A humanoid's arm hangs from a yoke that swings about a level axis at the shoulder. This part joins the yoke's two cheeks and carries the arm.

Datum: the swing axis, x outward from it, y from the middle between the cheeks.

- The cheeks' inner faces are 71.2 mm apart, and reach from x = −22 to 32 at the height of this part. Each has 4.5 mm holes at x = −14, 5 and 24, 55 mm below the axis.
- The arm's flange, 38 mm across, lies against the underside, 60 mm below the axis and centred at x = 16. It has M3 threads at x = 16 ± 13, y = ±7.5, and two 3 mm dowels, 5 mm proud, at x = 16 ± 14.5.
- The shoulder turns above; stay within 12 mm of the flange's face.
- The arm's cable needs a fixing point near x = 47.
- Load: 28 N m of bending and 8.3 N m of twist.
- Ten a year, for left and right arms.

Threads in the edges settle the thickness. At 10 mm, the M4 threads for the cheeks have 3 mm of metal on both sides, and the part still keeps within the 12 mm.

It is milled from 6061-T6 and anodised. Before the part goes between the cheeks, where the shoulder leaves no room for a key, the flange's four screws drop in from above, through 3.4 mm holes with 6 mm counterbores. These leave 6.5 mm under the heads and hide them from the shoulder that turns above. The dowels take the twist: 8.3 N m over 29 mm is about 290 N each. Their holes are reamed to 3.02 mm after anodising, through the same jig as the flange's, so the arm can be taken off and put back without losing its zero.

Bending is light, about 15 MPa across the screw holes. Outside the cheeks the plate tapers to a 16 mm nose at x = 47, with an M3 thread for the cable's clip. The part is symmetric from front to back, so one shape serves both arms.

The part in build123d (millimetres):

```python
"""Yoke web. Its underside, which lies on the arm's flange, is at z = 0, 60 mm below the swing axis."""

import math
from build123d import *

X = Vector(1, 0, 0)
Y = Vector(0, 1, 0)
Z = Vector(0, 0, 1)
BOTH = (1, -1)


def sin(degrees):
    return math.sin(math.radians(degrees))


def cos(degrees):
    return math.cos(math.radians(degrees))


def four(u, v, centre=(0, 0)):
    return [(centre[0] + a * u, centre[1] + b * v) for a in BOTH for b in BOTH]


def circle(radius, count, start=0):
    turns = [math.radians(start + 360 * k / count) for k in range(count)]
    return [(radius * math.cos(t), radius * math.sin(t)) for t in turns]


def symmetric(half):
    return half + [(-p[0], *p[1:]) for p in half[::-1] if p[0]]


PITCH = {1.6: 0.35, 3: 0.5, 4: 0.7, 5: 0.8, 6: 1, 8: 1.25, 12: 1.75}
RUN_OUT = 3  # pitches drilled past a blind thread
SHOULDER_AT, SWEEP, DROOP = (105, -19, 1396), 16, 4
BOX = 65
ROLL_X, TWIST_X, UPPER_LENGTH, FORE_LENGTH = 127, 16, 230, 231
POSE = {1: dict(pitch=2, roll=-1, twist=18, elbow=0, wrist=0), -1: dict(pitch=5, roll=4, twist=-16, elbow=2, wrist=-12)}
SERVO_W = 40
SERVO_NOSE = 18
SERVO_H = 40
SERVO_SIDE = [(-8, -32), (28, -8), (-8, -8)]  # y, z of the M3 holes in each side
SERVO_REAR = four(14, 22, (0, 10))
SMALL_W = 25
SMALL_H = 32
SMALL_SIDE = [(-3, -24), (9, -8)]
DISC_H = 5
DISC_HOLES = circle(7, 4, 45)
SPLINE_TO = 15
HEX_AF = 12.7
ROLL_BEARING_W = 8
ROLL_FLANGE = 1.6
TAPS, REAMED = {}, {}  # each piece's tapped holes and dowel holes: size, mouth, way in, depth
DOWEL_FIT = 0.02  # a dowel's hole is reamed this much under size in the piece that keeps it, and over size in the other
SHEET_DOWEL_HOLES = (4.02, 4.1)  # in the large sheets the first dowel of a pair locates, and the second only clocks
DECK_T = 6
LOWER_Z = 90
PILLAR_H = 106
FLOOR_Z = LOWER_Z + 2 * DECK_T + PILLAR_H
WHEEL_D = 150
CLAMP_X = 155
CLAMP_H = 14.8
CLAMP_GAP = 0.4
CLAMP_HOLES = four(11, 15)
SWING_L = 96
SWING_H = 26
SWING_NOSE_W = 28
SWING_Z = (WHEEL_D - CLAMP_GAP) / 2 - SWING_H
SWING_PIN = (10, 45)
SWING_PIN_DROP = LOWER_Z - SWING_Z - SWING_H / 2
BUSH_D = 12
HANGER_W = 46
HANGER_HOLES = four(8, 9)
HANGER_DOWELS = [(0, 13), (0, -13)]
SPRING_Y = -48
RING_T = 10
RING_POSTS = symmetric([(88, -254), (249, -102), (249, 102), (105, 248)])
BATTERY_SIZE = (166, 230, 98)
HOOP_T = 8
HOOP_W = 14
HOOP_PLAY = 0.5
BAR_Z = 24
HOOP_X = (BATTERY_SIZE[0] + HOOP_W) / 2 + HOOP_PLAY
DRIVER_Y = -52
DRIVER_HOLES = four(71, 35)
POWER_Y = -174
POWER_HOLES = four(78, 58) + [(0, 58), (0, -58)]
SAFETY_AT = (-124, 90)
RADIO_AT = (124, 90)
SAFETY_HOLES = [(51, 0), (-51, 0)]
LIDAR_AT = (0, -254)
LIDAR_HOLES = [(25, 0), (-25, 0)]
EDGE_ANGLES, EDGE_R = {"left front": 27.5, "right front": -27.5, "left side": 59, "right side": -59}, 267
EDGE_SENSORS = [(EDGE_R * sin(a), -EDGE_R * cos(a)) for a in EDGE_ANGLES.values()]
EDGE_HOLES = [(15, 0), (-15, 0)]
PANEL_Y = 266
PANEL_SCREWS = [(-73, -20), (73, -20)]
SKIRT_LUG_R = 250
SKIRT_LUG_ANGLES = (12, 78)
TUB_LUGS = [(26, -121), (209, 10), (212, 82), (30, 83)]
POST = 40
POST_HOLES = four(15, 15)
PELVIS_Z, PELVIS_T, SPINE_TOP = 900, 8, 1305
LEG_POST_L, SPINE_L = PELVIS_Z - FLOOR_Z, SPINE_TOP - PELVIS_Z - PELVIS_T
SHEET_T = 3
COMPUTER_Z = 1046
COMPUTER_HOLES = four(66, 36)
MODEM_AT = (-53, 1196)
SPEAKER_AT = (53, 1196)
UNIT_HOLES = [(28, 0), (-28, 0)]
SERVO_BOARD_AT = (0, 1090)
SERVO_BOARD_HOLES = four(55, 43)
NECK_BOARD_AT = (0, 1182)
LIMB_BOARD_HOLES = four(18.5, 29.5)
BELLY_MOUNTS, CHEST_MOUNTS, COLLAR_MOUNTS = four(78, 82, (0, 1078)), [(78, 1214), (-78, 1214)], [(0, 1320)]
MODULE = 1
PINION_TEETH = 18
PITCH_TEETH = 64
BOX_START = 1
PITCH_GEAR_FROM = -12
PITCH_GEAR_SCREWS = circle(25.5, 6)
PITCH_CENTRES = MODULE * (PINION_TEETH + PITCH_TEETH) / 2
BRACKET_FACE = -13
FOOT_TOP = -13
FOOT_UNDER = SERVO_NOSE - PITCH_CENTRES
FOOT_MID, FOOT_SCREWS, FOOT_DOWELS, FOOT_DOWEL = (FOOT_TOP + FOOT_UNDER) / 2, (-33, -44), (-25, -52), (4, 10)
STUB_SCREWS = circle(12.5, 4, 45)
STOP_R = 22.5
STOP_PIN = (5, 12)
STOP_PROUD = 4
GUARD_SCREW = (-17, -6)
BOX_SCREWS = [(15, 16), (15, -16)]
ROLL_SPOT = 0.3
ROLL_IN = BOX / 2 - ROLL_SPOT + ROLL_FLANGE - ROLL_BEARING_W
WHEEL_HUB = 10
WHEEL_HUB_D = 25
THRUST_T = 1.8
END_BLOCK_W = 59.92
CHEEK_Y = ROLL_IN + ROLL_BEARING_W + THRUST_T
CHEEK_T = 5
WEB_T = 10
WEB_SCREWS = (-14, 5, 24)
WEB = [(-22, -CHEEK_Y, 2), (32, -CHEEK_Y, 2), (47, -8, 3), (47, 8, 3), (32, CHEEK_Y, 2), (-22, CHEEK_Y, 2)]
CAP_SCREWS, ROLL_SHAFT_L = [(-15, -24), (18, -30)], 2 * (CHEEK_Y + CHEEK_T)
BLOCK_SIZE = (40, 50)
BLOCK_FROM = 2
BLOCK_TO = 29
BLOCK_MID = (BLOCK_FROM + BLOCK_TO) / 2
BLOCK_NARROW, BLOCK_WIDE = 20, 8  # screws from the middle, on the faces 40 and 50 apart
SPINDLE_L = 45
SPINDLE_FLANGE_T = 6
SPINDLE_HOLES = four(7.5, 13)
SPINDLE_DOWELS = [(0, 14.5), (0, -14.5)]
SPINDLE_DOWEL = (3, 10)
ADAPTER_T = 12
ADAPTER_SCREWS = (5.5, -5.5)
FLANGE_GRIP = 6.5
FLANGE_HOLE = 3.4
FLANGE_SINK = 6
UPPER_MOUNTS = [(0, -153), (0, -187)]
FORE_MOUNTS = [(0, -76), (0, -136)]
ARM_RANGES = {"pitch": (-45, 150), "roll": (-1, 90), "twist": (-90, 90), "elbow": (0, 92), "wrist": (-90, 90)}
FIRST_L = 32
MIDDLE_L = 23
LINK_POSE = 7
LINK_T = 1.5
LINK_HOLE = 2.03
CRANK_R = 5
CRANK_FIXED = 61
CRANK_DRIVEN = 161
HORN_R = 7
PUSH_SHORT = 26
PUSH_LONG = 60
HORN_TOP = 3.3
CUT = Mode.SUBTRACT


def rod(at, way, d, length, start=0):
    """A cylinder that begins `start` along `way` from a point."""
    return Solid.make_cylinder(d / 2, length, Plane(Vector(at) + way * start, z_dir=way))


def profile(outline):
    """A face through corners (u, v) or (u, v, radius)."""
    with BuildSketch(mode=Mode.PRIVATE) as sketch:
        turn = sum(a[0] * b[1] - a[1] * b[0] for a, b in zip(outline, outline[1:] + outline[:1]))
        Polygon(*[p[:2] for p in outline[::1 if turn > 0 else -1]], align=None)
        for u, v, radius in (p for p in outline if len(p) == 3):
            fillet(sketch.vertices().sort_by_distance((u, v, 0))[0], radius)
    return sketch.face()


def prism(plane, outline, start, end):
    face = outline if isinstance(outline, Face) else profile(outline)
    return Solid.extrude(plane.offset(start) * face, plane.z_dir * (end - start))


def turned(outline):
    """A solid of revolution about Z from corners (radius, z)."""
    return Solid.revolve(Plane.XZ * profile(outline), 360, Axis.Z)


def bores(holes):
    """Plain round holes (d, mouth, way, depth), here for the dowels."""
    return [rod(at, way, d, depth) for d, at, way, depth in holes]


def blind(holes):
    """Blind tapped holes, with the tap drill's run-out and point."""
    out = []
    for d, at, way, depth in holes:
        core, drilled = (d - PITCH[d]) / 2, depth + RUN_OUT * PITCH[d]
        out.append(Plane(at, z_dir=way) * turned([(0, 0), (d / 2, 0), (d / 2, depth), (core, depth), (core, drilled), (0, drilled + 0.6 * core)]))
    return out


def arm_frames(side):
    """The frames of an arm's links, drawn as for the left arm."""
    a = POSE[side]
    root = Pos(SHOULDER_AT) * Rot(0, 0, -SWEEP) * Rot(0, DROOP, 0)
    shoulder = root * Rot(-a["pitch"], 0, 0)
    yoke = shoulder * Pos(ROLL_X, 0, 0) * Rot(0, -DROOP - a["roll"], 0)
    upper = yoke * Pos(TWIST_X, 0, 0) * Rot(0, 0, a["twist"])
    fore = upper * Pos(0, 0, -UPPER_LENGTH) * Rot(-a["elbow"], 0, 0)
    return root, shoulder, yoke, upper, fore, fore * Pos(0, 0, -FORE_LENGTH) * Rot(0, 0, a["wrist"])


def side_taps(width, spots):
    return [(3, (s * width / 2, y, z), X * -s, 6.5) for s in BOTH for y, z in spots]


def disc_taps(height):
    return [(3, (x, y, z), way, DISC_H - 0.4) for x, y in DISC_HOLES for z, way in ((DISC_H, -Z), (-height - DISC_H, Z))]


TAPS["Shoulder servo"] = side_taps(SERVO_W, SERVO_SIDE) + [(3, (x, y, -SERVO_H), Z, 6) for x, y in SERVO_REAR]
TAPS["Shoulder servo shaft"] = [(4, (0, 0, SPLINE_TO - 0.2), -Z, 10)]
TAPS["Arm servo"], TAPS["Small servo"] = side_taps(SERVO_W, SERVO_SIDE), side_taps(SMALL_W, SMALL_SIDE)
TAPS["Arm servo output"], TAPS["Small servo output"] = disc_taps(SERVO_H), disc_taps(SMALL_H)


def through(d, centres, thick):
    return [(d, (x, y, thick / 2), -Z, thick) for x, y in centres]


def about(centres, pattern):
    return [(x + u, y + v) for x, y in centres for u, v in pattern]


SKIRT_LUGS = [p for a in SKIRT_LUG_ANGLES for p in circle(SKIRT_LUG_R, 4, 45 + a)]
HANGERS = symmetric([(CLAMP_X, -SWING_L)])
EDGE_SCREWS = [(x + u * cos(a), y + u * sin(a)) for (x, y), a in zip(EDGE_SENSORS, EDGE_ANGLES.values()) for u, _ in EDGE_HOLES]
TAPS["Lower deck"] = (through(6, about(HANGERS, HANGER_HOLES) + symmetric([(CLAMP_X, SPRING_Y)]), DECK_T)
                      + through(4, about([SAFETY_AT, RADIO_AT], [p[::-1] for p in SAFETY_HOLES]) + about([(0, DRIVER_Y)], DRIVER_HOLES), DECK_T)
                      + through(3, about([(0, POWER_Y)], POWER_HOLES) + about([LIDAR_AT], LIDAR_HOLES) + EDGE_SCREWS, DECK_T))
REAMED["Lower deck"] = [hole for d, spot in zip(SHEET_DOWEL_HOLES, HANGER_DOWELS) for hole in through(d, about(HANGERS, [spot]), DECK_T)]
TAPS["Axle clamp"] = [(6, (x, y, CLAMP_H), -Z, CLAMP_H) for x, y in CLAMP_HOLES]
REAMED["Swing arm"] = [(BUSH_D, (SWING_NOSE_W / 2, -SWING_L, SWING_H / 2), -X, SWING_NOSE_W)]
REAMED["Swing hanger"] = ([(SWING_PIN[0] - DOWEL_FIT, (HANGER_W / 2, 0, SWING_PIN_DROP), -X, HANGER_W + 2)]
                          + [(FOOT_DOWEL[0] - DOWEL_FIT, (x, y, 0), Z, FOOT_DOWEL[1] / 2) for x, y in HANGER_DOWELS])
TAPS["Anti-tip ring"] = through(6, RING_POSTS, RING_T)
TAPS["Battery hoop"] = through(4, symmetric([(HOOP_X, BAR_Z)]), HOOP_T) + [(4, (s * HOOP_X, 0, 0), Y, 9) for s in BOTH]
TAPS["Upper deck"] = through(4, SKIRT_LUGS + symmetric(TUB_LUGS) + about([(0, PANEL_Y)], PANEL_SCREWS), DECK_T)
TAPS["Pillar"] = [(8, (0, 0, 0), Z, 18), (8, (0, 0, PILLAR_H), -Z, 18)]
for post, length in (("Leg post", LEG_POST_L), ("Spine", SPINE_L)):
    TAPS[post] = [(6, (x, y, z), way, 16) for x, y in POST_HOLES for z, way in ((0, Z), (length, -Z))]
TAPS["Slot nut"] = [(5, (0, 0, 3), -Z, 10)]
TAPS["Front tray"] = through(3, about([(0, COMPUTER_Z)], COMPUTER_HOLES) + about([MODEM_AT, SPEAKER_AT], UNIT_HOLES), SHEET_T)
TAPS["Rear tray"] = through(3, about([SERVO_BOARD_AT], SERVO_BOARD_HOLES) + about([NECK_BOARD_AT], [p[::-1] for p in LIMB_BOARD_HOLES]), SHEET_T) + through(3, BELLY_MOUNTS + CHEST_MOUNTS, SHEET_T)
SHOULDER_ROOT = arm_frames(1)[0]
STOP_AT = circle(STOP_R, 1, -sum(ARM_RANGES["pitch"]) / 2)[0]
SET_SCREW_WAYS = [Vector(cos(30), s * sin(30)) for s in BOTH]
TAPS["Pitch bracket"] = [(4, (s * POST / 2, FOOT_MID, x), X * -s, 9) for s in BOTH for x in FOOT_SCREWS] + [(3, (s * POST / 2, *GUARD_SCREW[::-1]), X * -s, 6) for s in BOTH]
REAMED["Pitch bracket"] = ([(FOOT_DOWEL[0] - DOWEL_FIT, (s * POST / 2, FOOT_MID, x), X * -s, FOOT_DOWEL[1] - SHEET_T) for s in BOTH for x in FOOT_DOWELS]
                           + [(STOP_PIN[0] - DOWEL_FIT, (x, y, BRACKET_FACE), -Z, STOP_PIN[1] - STOP_PROUD) for x, y in symmetric([STOP_AT])])
TAPS["Pitch axle"] = [(4, (x, y, BRACKET_FACE), Z, 6) for x, y in STUB_SCREWS]
TAPS["Pitch gear"] = [(4, (x, y, BOX_START), -Z, BOX_START - PITCH_GEAR_FROM) for x, y in PITCH_GEAR_SCREWS]
TAPS["End block"] = [(4, (s * END_BLOCK_W / 2, z, x), X * -s, 8.7) for s in BOTH for x, z in BOX_SCREWS]
TAPS["Gear wheel"] = [(4, tuple(way * WHEEL_HUB_D / 2 - Z * WHEEL_HUB / 2), -way, (WHEEL_HUB_D - HEX_AF) / 2) for way in SET_SCREW_WAYS]
TAPS["Roll shaft"] = [(5, (0, 0, s * ROLL_SHAFT_L / 2), Z * -s, 13) for s in BOTH]
TAPS["Yoke cheek"] = through(3, CAP_SCREWS, CHEEK_T)
TAPS["Yoke web"] = [(4, (x, s * CHEEK_Y, WEB_T / 2), Y * -s, 9) for s in BOTH for x in WEB_SCREWS] + [(3, (WEB[2][0], 0, WEB_T / 2), -X, 7)]
TAPS["Rear collar plate"] = [(3, (x, POST / 2 + SHEET_T, z), -Y, SHEET_T) for x, z in COLLAR_MOUNTS]
for collar, out in (("Front collar plate", -1), ("Rear collar plate", 1)):
    mouths = [((SHOULDER_ROOT * Pos(x, out * (POST / 2 + SHEET_T), FOOT_MID)).position, Plane(SHOULDER_ROOT).y_dir * -out) for x in FOOT_DOWELS]
    REAMED[collar] = [(d, (s * at.X, at.Y, at.Z), Vector(s * way.X, way.Y, way.Z), SHEET_T) for d, (at, way) in zip(SHEET_DOWEL_HOLES, mouths) for s in BOTH]


def flange_holes(spots, thick):
    """Counterbored holes for a spindle's four screws."""
    sunk = turned([(0, 0), (FLANGE_HOLE / 2, 0), (FLANGE_HOLE / 2, FLANGE_GRIP), (FLANGE_SINK / 2, FLANGE_GRIP), (FLANGE_SINK / 2, thick), (0, thick)])
    return [Pos(x, y) * sunk for x, y in spots]


WEB_HOLES = [(TWIST_X + y, x) for x, y in SPINDLE_HOLES]
REAMED["Yoke web"] = [(SPINDLE_DOWEL[0] + DOWEL_FIT, (TWIST_X + y, x, 0), Z, WEB_T) for x, y in SPINDLE_DOWELS]
TAPS["Bearing block"] = ([(3, (s * BLOCK_SIZE[0] / 2, k * BLOCK_NARROW, BLOCK_MID), X * -s, 6) for s in BOTH for k in BOTH]
                         + [(3, (k * BLOCK_WIDE, s * BLOCK_SIZE[1] / 2, BLOCK_MID), Y * -s, 6) for s in BOTH for k in BOTH])
TAPS["Spindle"] = [(3, (x, y, SPINDLE_L), -Z, SPINDLE_FLANGE_T) for x, y in SPINDLE_HOLES]
TAPS["Flange adapter"] = [(3, (s * SMALL_W / 2, y, ADAPTER_T / 2), X * -s, 6) for s in BOTH for y in ADAPTER_SCREWS]
REAMED["Spindle"] = [(SPINDLE_DOWEL[0] - DOWEL_FIT, (x, y, SPINDLE_L), -Z, SPINDLE_FLANGE_T) for x, y in SPINDLE_DOWELS]
REAMED["Flange adapter"] = [(SPINDLE_DOWEL[0] + DOWEL_FIT, (x, y, 0), Z, ADAPTER_T) for x, y in SPINDLE_DOWELS]
TAPS["Upper arm plate"], TAPS["Forearm plate"] = through(3, UPPER_MOUNTS, SHEET_T), through(3, FORE_MOUNTS, SHEET_T)
TAPS["Finger servo horn"] = [(1.6, (HORN_R, 0, HORN_TOP), -Z, 2.8)]


def crank(radius, angle, down=0):
    """A pin's place (x, z) about a pivot that lies `down` the finger."""
    return radius * cos(angle), -radius * sin(angle) - down


def link_ends(length, bend=LINK_POSE, next_bend=LINK_POSE):
    return crank(CRANK_R, CRANK_FIXED - bend), crank(CRANK_R, CRANK_DRIVEN + next_bend, length)


LINKS = {"Short push link": PUSH_SHORT, "Long push link": PUSH_LONG, "First link": math.dist(*link_ends(FIRST_L)), "Second link": math.dist(*link_ends(MIDDLE_L))}
REAMED |= {name: through(LINK_HOLE, [(0, 0), (0, length)], LINK_T) for name, length in LINKS.items()}

with BuildPart() as web:
    add(prism(Plane.XY, WEB, 0, WEB_T))
    add([*flange_holes(WEB_HOLES, WEB_T), *blind(TAPS["Yoke web"]), *bores(REAMED["Yoke web"])], mode=CUT)

result = web.part
```
